120,000 a year of the spacers that hold a quadcopter's top plate 25 mm above its main plate; eight stand in each aircraft.

Datum is the foot of the post, on its axis. An M3 screw enters from each end: 5 or 6 mm deep at the foot, 6 mm at the top. Battery and payload sit on the top plate and press down with 78 N at full thrust, shared by the eight; in a hard landing one post may take it all. Beside two of the posts runs a battery lead, 4.2 mm thick, with its axis 7 mm from yours, and a cable tie binds it to the post. On two others, soft mounts slide down from the top. They will be made to suit your outside, which must be the same all the way up. Outdoor use; every gram counts.

A plain round bar, 5 mm across and 25 mm long, does all of this. It leaves 2.4 mm to the battery lead for the cable tie, and soft mounts slide on without a step.

The weakest section is at the end faces, where about 9.6 mm² remains between the chamfer, 4.6 mm across there, and the 3 mm thread. If one post takes the whole 78 N, that is 8 MPa, so strength doesn't ask for steel. I take 6061-T6, turned from bar and anodised against weather.

Both ends are tapped M3 for 8 mm, which gives the 6 mm screws 2 mm to spare. The tap drill goes 10.5 mm deep for the tap's lead. With the drill points, about 2.5 mm of solid metal stays in the middle. A 0.2 mm chamfer on the rims removes the burr and keeps the end faces wide.

The part in FreeCAD (millimetres):

```python
"""Post."""

import math
import FreeCAD as App
import Part
from FreeCAD import Vector

BAY_H = 25
POST_D, POST_THREAD, POST_DRILLED, POST_CHAMFER = 5, 8, 10.5, 0.2


def drill_point(d):
    return d / 2 / math.tan(math.radians(59))


def blind_thread(size, pitch, tapped, drilled):
    """A tapped hole that rises from z = 0, with its tap drill and the drill's point."""
    core = size - pitch
    thread = Part.makeCylinder(size / 2, tapped)
    drill = Part.makeCylinder(core / 2, drilled - tapped, Vector(0, 0, tapped))
    point = Part.makeCone(core / 2, 0, drill_point(core), Vector(0, 0, drilled))
    return thread.fuse([drill, point])


post = Part.makeCylinder(POST_D / 2, BAY_H)
post = post.makeChamfer(POST_CHAMFER, [e for e in post.Edges if isinstance(e.Curve, Part.Circle)])
hole = blind_thread(3, 0.5, POST_THREAD, POST_DRILLED)
post = post.cut([hole, hole.rotated(Vector(0, 0, BAY_H / 2), Vector(1, 0, 0), 180)])

result = post
Part.show(result)
```
